This panel closes the work space of a robot cell at the back and forms the underside of its hood. Datum: x from the cell's middle, y from its front, z from the floor, in mm.

1. Visible face at y 710 from the deck (z 790) to z 1,320, then at 45° to y 665, z 1,365, then level to y 320. Below the deck's surface the sheet runs on behind the 12 mm deck plate, to z 776.5.
2. Side panels stand at x ±348.5. Between z 793.8 and 1,308.2 their edges turn in to x ±328, flush with the visible face. The panel is welded to them and to two 40 mm frame posts behind it, centred at x ±328.5 with their fronts at y 711.5.
3. A shaking chute, 108 wide and 76 high, passes at x −40 with its underside at z 800.
4. The arm's socket panel, 92 x 135, centred at x 230, z 876.5, must come out backward.
5. A sensor looks through at x 111, z 878; its M3 threads are at x 129, z 862 and 890.
6. A camera looks down at x −40, y 500, through a pane with screws at 320 x 100.
7. Hands touch it. 120 a year.

Wall, slope and hood floor are one sheet, so there is no seam between them for dust or stray parts. Two 45° folds make the profile, and they stiffen a panel 697 mm wide. I use 1.5 mm DC01, laser-cut and folded.

Each side is notched back to x ±327.7, so the side panels' turned-in edges lie in the same plane with a 0.3 mm gap.

The chute's window is 140 x 100 mm. It leaves 16 mm at each side and above, and 8 mm below, so the shaking chute never touches. The window for the sockets is 124 x 192 mm, and the 92 x 135 panel passes with 16 mm at each side.

The sensor gets an 8 x 36 mm slot and two 3.4 mm holes. The camera gets a 90 mm hole with four 4.5 mm holes round it for the pane.

The edges of face and windows are ground by 0.3 mm before the powder coat.

CAD program (FreeCAD, mm):

```python
"""Back wall."""

import math
import FreeCAD as App
import Part
from FreeCAD import Vector

HALF = 350                        # half the cabinet's width
SKIN = 1.5
INSIDE = HALF - SKIN
DECK_Z = 790
HOOD_Z = 1365
WALL_Y = 710
COVE = 45
HOOD_LIP_Y = 320
WALL_EDGE, WALL_EDGE_Z = 22, (DECK_Z, 1312)       # the side skins turn in to meet the back wall
PLATE = 12                        # thickness of the deck plate; the sheet runs down behind it
PLATE_Z = DECK_Z - SKIN
BOWL_AT = (-40, 500)
CHUTE_WINDOW, ROBOT_WINDOW = (140, 100, 842), (124, 192, 892)            # width, height and middle's height in the back wall
SENSOR_SLOT, SENSOR_SCREWS = (111, 878), [(129, 862), (129, 890)]
WINDOW_PITCH = (320, 100)
J1_AT = (230, 560)
CLEAR = {2: 2.4, 3: 3.4, 4: 4.5, 5: 5.5, 6: 6.6, 8: 9}


def grid(pitch, at=(0, 0)):
    """The four corners of a rectangle."""
    return [(at[0] + i * pitch[0] / 2, at[1] + j * pitch[1] / 2) for i in (-1, 1) for j in (-1, 1)]


def pocket(size, at, r=0):
    """A rectangle with corners of radius r, through the back wall."""
    (w, h), (x, z) = size, at
    box = Part.makeBox(w, SKIN, h, Vector(x - w / 2, WALL_Y, z - h / 2))
    if r:
        box = box.makeFillet(r, [e for e in box.Edges if e.BoundBox.YLength > SKIN / 2])
    return box


def fold(outside, x0, x1, t=SKIN, r=None):
    """Sheet bent along a line of outside corners (y, z), with inside radius r."""
    r = r or t
    corners = [Vector(x0, y, z) for y, z in outside]
    ways = [(b - a).normalize() for a, b in zip(corners, corners[1:])]
    normals = [Vector(1, 0, 0).cross(w) for w in ways]
    inside = [p + (m + n) * (t / (1 + m.dot(n))) for p, m, n in zip(corners, normals[:1] + normals, normals + normals[-1:])]
    section = Part.Face(Part.makePolygon(corners + inside[::-1] + corners[:1]))
    sheet = section.extrude(Vector(x1 - x0, 0, 0))
    for points, radius in ((corners, r + t), (inside, r)):
        middles = [p + Vector((x1 - x0) / 2, 0, 0) for p in points[1:-1]]
        bends = [e for e in sheet.Edges if any(e.CenterOfMass.distanceToPoint(m) < 0.01 for m in middles)]
        sheet = sheet.makeFillet(radius, bends)
    return sheet


def make_back_wall():
    """Wall, cove and the hood's floor in one sheet."""
    y, z = WALL_Y + SKIN, HOOD_Z + SKIN
    cove = COVE + SKIN * (2 - math.sqrt(2))
    wall = fold([(y, PLATE_Z - PLATE), (y, z - cove), (y - cove, z), (HOOD_LIP_Y, z)], -INSIDE, INSIDE)
    edge = (2 * WALL_EDGE + 0.6, WALL_EDGE_Z[1] - WALL_EDGE_Z[0] - 7)
    cuts = [pocket(edge, (x, sum(WALL_EDGE_Z) / 2)) for x in (-HALF, HALF)]
    cuts.append(pocket(CHUTE_WINDOW[:2], (BOWL_AT[0], CHUTE_WINDOW[2]), 12))
    cuts.append(pocket(ROBOT_WINDOW[:2], (J1_AT[0], ROBOT_WINDOW[2]), 10))
    cuts.append(pocket((8, 36), SENSOR_SLOT, 2))
    for sx, sz in SENSOR_SCREWS:
        cuts.append(Part.makeCylinder(CLEAR[3] / 2, SKIN, Vector(sx, WALL_Y, sz), Vector(0, 1, 0)))
    cuts.append(Part.makeCylinder(90 / 2, SKIN, Vector(*BOWL_AT, HOOD_Z)))       # for the camera
    for at in grid(WINDOW_PITCH, BOWL_AT):
        cuts.append(Part.makeCylinder(CLEAR[4] / 2, SKIN, Vector(*at, HOOD_Z)))
    return wall.cut(cuts)


result = make_back_wall()
Part.show(result)
```
